- Upright wall round the front of a bench machine's control console. It carries a sloping panel with about 0.75 kg of controls and the push of a finger on them.
- Datum: x from the middle, y rearward, z from the bench.
- Outside: x ±390, front at y = -450, lower edge at z = 45.
- The panel, 1.5 mm thick, slopes at 45°; its top face passes through y = -346, z = 184. It is rounded to 50 mm at the front corners and is welded on.
- Side covers begin at y = -345.
- Frame brackets, 776.5 mm over their outer faces, take M4 screws at y = -355, z = 68 and 156.
- Socket recesses, 114 wide and 28 high, open at the lower edge at x = ±214, with 8 mm upper corners.
- Painted surroundings; 300 a year.

One strip of 1.5 mm DC01 wraps the front and both sides, so no seam shows at the corners. It is laser-cut flat and its corners are rolled to 50 mm outside, to follow the panel.

The top edge follows the panel's underside. At the front the wall is only 34 mm high; along the sides it climbs at 45°. Round the corners the cut stays square to the sheet, so the panel's rim has an edge to be welded to.

The inside is 777 mm wide. Over brackets of 776.5 mm that leaves 0.25 mm a side for paint. The screw holes are 5.5 mm for M4, and the ends stop 0.5 mm short of the side covers.

Above each recess only a 6 mm strip remains. It is the weak place until the recess's hood and the panel are welded in, so the skirt must be handled with care before that.

CAD program (CadQuery, mm):

```python
"""Console skirt."""

import math
import cadquery as cq

CLEARANCE = {3: 3.4, 4: 4.5, 5: 5.5, 6: 6.6, 8: 9, 10: 11}
SHEET = 1.5
BASE_HALF, BASE_Z, BASE_TOP = 390, 45, 184
FRONT_Y = -450
FRONT_R = 50
SEAM = 0.5
SLOPE_Y, SLOPE = -346, 45
SEAM_Y = SLOPE_Y + SEAM
RIM_Y = -327
CONSOLE_SCREWS = [(-355, 68), (-355, 156)]
RECESS_X, RECESS_W, RECESS_H, RECESS_DEPTH, RECESS_R = 214, 114, 28, 9.5, 8
PORT_Y = FRONT_Y + RECESS_DEPTH

CORNER_AT = (BASE_HALF - FRONT_R, FRONT_Y + FRONT_R)


def under_panel(y):
    """Height of the console panel's underside."""
    return BASE_TOP + (y - SLOPE_Y) * math.tan(math.radians(SLOPE)) - SHEET / math.cos(math.radians(SLOPE))


lip = under_panel(FRONT_Y + SHEET)
skirt = (
    cq.Workplane("XY", origin=(0, 0, BASE_Z))
    .moveTo(BASE_HALF, SEAM_Y)
    .lineTo(BASE_HALF, CORNER_AT[1])
    .tangentArcPoint((CORNER_AT[0], FRONT_Y), relative=False)
    .lineTo(0, FRONT_Y)
    .lineTo(0, FRONT_Y + SHEET)
    .lineTo(CORNER_AT[0], FRONT_Y + SHEET)
    .tangentArcPoint((BASE_HALF - SHEET, CORNER_AT[1]), relative=False)
    .lineTo(BASE_HALF - SHEET, SEAM_Y)
    .close()
    .extrude(BASE_TOP - BASE_Z)
)

front = cq.Workplane("XY", origin=(0, FRONT_Y - 5, lip)).box(CORNER_AT[0], 10, BASE_TOP - lip, centered=False)
skirt = skirt.cut(front)

cheek = [(CORNER_AT[1], under_panel(CORNER_AT[1])), (RIM_Y, under_panel(RIM_Y)), (CORNER_AT[1], under_panel(RIM_Y))]
skirt = skirt.cut(cq.Workplane("YZ").polyline(cheek).close().extrude(BASE_HALF))

sections = []
for angle in range(0, 91, 10):  # round the corner the cut edge stays square to the sheet, under the panel's rim
    cos, sin = math.cos(math.radians(angle)), math.sin(math.radians(angle))
    z = under_panel(CORNER_AT[1] - sin / math.hypot(cos / FRONT_R, sin / (FRONT_R - SHEET)))
    corners = [(FRONT_R - 5, z), (FRONT_R + 5, z), (FRONT_R + 5, BASE_TOP + 5), (FRONT_R - 5, BASE_TOP + 5)]
    points = [cq.Vector(CORNER_AT[0] + u * cos, CORNER_AT[1] - u * sin, v) for u, v in corners]
    sections.append(cq.Wire.makePolygon(points, close=True))
skirt = skirt.cut(cq.Workplane(obj=cq.Solid.makeLoft(sections)))

recess = (
    cq.Workplane("XZ", origin=(RECESS_X, PORT_Y, BASE_Z))
    .rect(RECESS_W, 2 * RECESS_H)
    .extrude(RECESS_DEPTH)
    .edges("|Y")
    .fillet(RECESS_R)
)
skirt = skirt.cut(recess)

screw_holes = (
    cq.Workplane("YZ", origin=(BASE_HALF, 0, 0))
    .pushPoints(CONSOLE_SCREWS)
    .circle(CLEARANCE[5] / 2)
    .extrude(-SHEET)
)
skirt = skirt.cut(screw_holes)

result = skirt.mirror("YZ", union=True)
```
